One of these a gripper, 300 a year: the slide that carries the left finger and is pushed by a roller in a cam slot.

Measure x outward (to the left, seen from the front) from the plane where the finger mounts meet, y rearward from the body front, z from the body floor. The lid is at z = 15.

Ball block above: 20 wide, centred at (21, 10), face at z = 5, M3 threads 3 deep at x = 16 and 26, y = 2.5 and 17.5. Roller: a 3 × 10 × 4 mm bearing at (10, 45.5), z = 4.2 to 8.2, screwed from below. The cam plate works behind y = 28, up to z = 8; behind y = 51 its spring barrels rise to z = 11. Finger mount in front: a pocket from x = 5.55 to 36.85, y = -9.5 to 0, z = 0.6 to 14, crossed by upright M3 screws at x = 10.4, 18.1, 25.8, 33.5, y = -5.2.

When open, a 9 mm boss stands at (34.5, 30), and the slide may overrun 1.6 mm. When closed, a post stands inside x = 5.

Loads: 59 N inward and 75 N rearward on the roller, against 59 N outward from the finger at y = -90; 60 N upward at y = -45.5.

The slide links three things at different heights: mount in front, block in the middle, roller behind. I mill it from 6061-T6 bar in two set-ups and anodise it black. It needs a tapped thread for the roller and thin seats under screws, where plastic would creep.

The block drops into a saddle 20.1 mm wide with a 4.4 mm floor. The knock makes 60 N × 55 mm = 3.3 N m, about 110 N in each of two block screws 15 mm from the other pair.

In front, a nose 31 mm wide and 13.4 mm high fills the mount's pocket. Behind, an arm 6 mm thick passes 0.5 mm above the cam. Its outer edge tapers from y = 14.5, so an overrunning slide misses the boss. Three 6.3 mm holes lighten it.

A 5.2 mm shoulder, 0.3 mm high, touches only the bearing's inner ring, so the outer ring turns freely.

CAD program (CadQuery, mm):

```python
"""Left carrier. Here z = 0 is its underside, 0.6 mm above the body floor, and outward is -X."""

import cadquery as cq

GRIP_H = 104
FLOOR_T = 5
WINDOW_H = 15
FLOOR_Z = GRIP_H + FLOOR_T
LID_Z = FLOOR_Z + WINDOW_H
RUN = 0.5
LEAD = 0.4
M3 = 3
CLEAR_D = 3.4
HEAD_D = 6.3
BODY_L = 95
BLOCK_W = 20
GUIDE_H = 10
BLOCK_ALONG, BLOCK_ACROSS, BLOCK_THREAD = 10, 15, 3
BLOCK_HOLES = [(i * BLOCK_ALONG / 2, j * BLOCK_ACROSS / 2) for i in (1, -1) for j in (1, -1)]
BLOCK_Z = LID_Z - GUIDE_H
BLOCK_SCREW_L, TIP_CLEAR = 5, 0.5  # every block screw bears on a milled seat and ends short of the thread's floor
BLOCK_SEAT_Z = BLOCK_Z + BLOCK_THREAD - TIP_CLEAR - BLOCK_SCREW_L
FINGER_RAIL_Y = 10
STROKE = 35
LOBE_X = 10
LOBE_Y = 10.5
ROLLER_Y = LOBE_Y + STROKE
ROLLER_W = 4
ROLLER_RING_D = 5.2
CAM_Z, CAM_T = FLOOR_Z + 0.6, 7.4
ROLLER_Z = CAM_Z + 3.6
HOLDER_Z = 91.6
HOLDER_FLOOR = 6.4
FINGER_H = 25
FINGER_Z = HOLDER_Z + HOLDER_FLOOR
CAP_Z = FINGER_Z + FINGER_H
MOUNT_OUT = 38.5
ROOT_Y = -9.5
EAR = (33.5, -45.5)
NOSE_PITCH, NOSE_Y = 7.7, -5.2
NOSE_SCREWS = [(EAR[0] - k * NOSE_PITCH, NOSE_Y) for k in range(4)]
CARRIER_IN = 5.7
NOSE_OUT = 36.7
FINGER_BLOCK_X = 21
RISER_Y, TAPER_Y, ARM_R, CARRIER_R, SADDLE_W = 24.5, 14.5, 4.3, 1, BLOCK_W + 0.1  # the taper keeps a finger that overruns off the front screw boss
CARRIER_PLAN = [(CARRIER_IN, ROOT_Y), (CARRIER_IN, ROLLER_Y + ARM_R), (LOBE_X + ARM_R, ROLLER_Y + ARM_R), (NOSE_OUT, TAPER_Y), (NOSE_OUT, ROOT_Y)]
SADDLE_FRONT, SADDLE_BACK = FINGER_RAIL_Y - SADDLE_W / 2, FINGER_RAIL_Y + SADDLE_W / 2
ARM_Z, ARM_TOP = CAM_Z + CAM_T + RUN, LID_Z - RUN
ARM_HOLES = [(12, 30), (21, 30), (13, 38)]  # they lighten the arm

CARRIER_SCREWS = [(FINGER_BLOCK_X + along, FINGER_RAIL_Y + across) for along, across in BLOCK_HOLES]


def make_right_carrier():
    """A saddle under the block: its nose carries the finger, its arm the cam roller. Aluminium, as a printed arm wouldn't bear a full squeeze"""
    arm, nose, top, roller = ARM_Z - CAM_Z, CAP_Z - CAM_Z, ARM_TOP - CAM_Z, (LOBE_X, ROLLER_Y)
    saddle = BLOCK_Z - CAM_Z
    side = (
        cq.Workplane("YZ")
        .polyline([
            (ROOT_Y, 0),
            (RISER_Y, 0),
            (RISER_Y, arm),
            (BODY_L, arm),
            (BODY_L, top),
            (SADDLE_BACK + LEAD, top),
            (SADDLE_BACK, top - LEAD),
            (SADDLE_BACK, saddle),
            (SADDLE_FRONT, saddle),
            (SADDLE_FRONT, nose - LEAD),
            (SADDLE_FRONT - LEAD, nose),
            (ROOT_Y, nose),
        ])
        .close()
        .extrude(MOUNT_OUT)
    )
    # The shoulder touches the roller's inner ring only; the hole through it is tapped M3
    shoulder = (
        cq.Workplane("XY", origin=(*roller, ROLLER_Z + ROLLER_W - CAM_Z))
        .circle(ROLLER_RING_D / 2)
        .extrude(ARM_Z - ROLLER_Z - ROLLER_W)
    )
    return (
        cq.Workplane("XY")
        .polyline(CARRIER_PLAN)
        .close()
        .extrude(top)
        .edges("|Z")
        .fillet(CARRIER_R)
        .intersect(side)
        .union(shoulder)
        .copyWorkplane(cq.Workplane("XY"))
        .pushPoints([roller])
        .circle(M3 / 2)
        .cutBlind(top)
        .pushPoints(ARM_HOLES)
        .circle(HEAD_D / 2)
        .cutBlind(top)
        .pushPoints(CARRIER_SCREWS)
        .circle(CLEAR_D / 2)
        .cutBlind(saddle)
        .pushPoints(CARRIER_SCREWS)
        .circle(HEAD_D / 2)
        .cutBlind(BLOCK_SEAT_Z - CAM_Z)
        .copyWorkplane(cq.Workplane("XY", origin=(0, 0, nose)))
        .pushPoints(NOSE_SCREWS)
        .cskHole(CLEAR_D, CLEAR_D + 2 * LEAD, 90)
    )


right = make_right_carrier()

result = right.mirror("YZ")
```
